- Two of these close the edge of a lit sign on a vending machine's roof, so 600 a year are needed.
- Datum: centre of the sign, on the front face of the flat sheet behind it. That sheet is 1.2 mm steel, 790 mm wide. Its top edge, 132 mm above the datum, is bent back with an outside radius of 2.4 mm.
- In front, a flat ring of the same sheet carries the sign's face. Its outline is a slot shape, 790 × 264 mm overall with round ends, and its rear face lies 34.3 mm ahead of the datum.
- The rim joins sheet and ring along that outline, and no light may leak out.
- Inside stand two light bars, 600 × 16 mm and 6 mm thick, centred 55 mm above and below the middle.
- It carries the ring and about 1 kg of acrylic. Indoors, in full view.

The load is small, so stiffness in handling and a clean outline set the design. A strip of 1.2 mm DC01 is enough, and it welds to the thin sheet and the ring without a step in gauge.

The outline splits on its vertical centreline into two identical halves. Each is a U: a half circle of 132 mm outside radius with two straight legs of 263 mm. An open U lifts off the rolls, where a closed loop would be trapped, and one blank serves both sides. The strip is π × 131.4 + 2 × 263 = 939 mm long and 34.3 mm wide, which fills the space between the flat of the sheet and the ring exactly.

Along the top it falls short. There the rim is level with the sheet's bent edge, which curves away behind it and leaves a gap of about 0.5 mm at the inside, opening to 2.7 mm at the outer face. Left open, it would leak light. So on each half, the 263 mm upper leg and the first 25 mm of the curve are welded to the bend in one unbroken seam, with filler that closes the gap, and ground flush before coating.

The joints fall in the middle of the straight runs, where two flat ends are easy to line up and weld. The strip is laser-cut, its edges are broken by 0.3 mm, and it is coated white after welding.

The part in CadQuery (millimetres):

```python
"""Front sign rim. One half, rolled from strip."""

import cadquery as cq

THIN = 1.2
EDGE_BREAK = 0.3  # the cut edges of the outer panels are brushed to this in the flat, on both faces
BOND_T = 0.5
SIGN_FACE_T = 3
SIDE_SIGN_X = 440
SIDE_SIGN_D = 45
HEADER_Y, HEADER_W = 82, 2 * (SIDE_SIGN_X - SIDE_SIGN_D)
FRONT_SIGN_Y = 40
FRONT_SIGN_H = 264

edge_break = EDGE_BREAK

depth = HEADER_Y - FRONT_SIGN_Y - 2 * SIGN_FACE_T - BOND_T - THIN  # from the flat of the sheet to the ring; along the top, an unbroken weld fills the gap at the sheet's bend
outer_r = FRONT_SIGN_H / 2
inner_r = outer_r - THIN
bend_x = HEADER_W / 2 - outer_r

part = (
    cq.Workplane("XZ")
    .moveTo(0, outer_r)
    .lineTo(bend_x, outer_r)
    .threePointArc((bend_x + outer_r, 0), (bend_x, -outer_r))
    .lineTo(0, -outer_r)
    .lineTo(0, -inner_r)
    .lineTo(bend_x, -inner_r)
    .threePointArc((bend_x + inner_r, 0), (bend_x, inner_r))
    .lineTo(0, inner_r)
    .close()
    .extrude(depth)
)

# the cut edges, without the short ones across the sheet
part = part.edges("(<X or <Y or >Y) and (not |Z)").chamfer(edge_break)

result = part
```
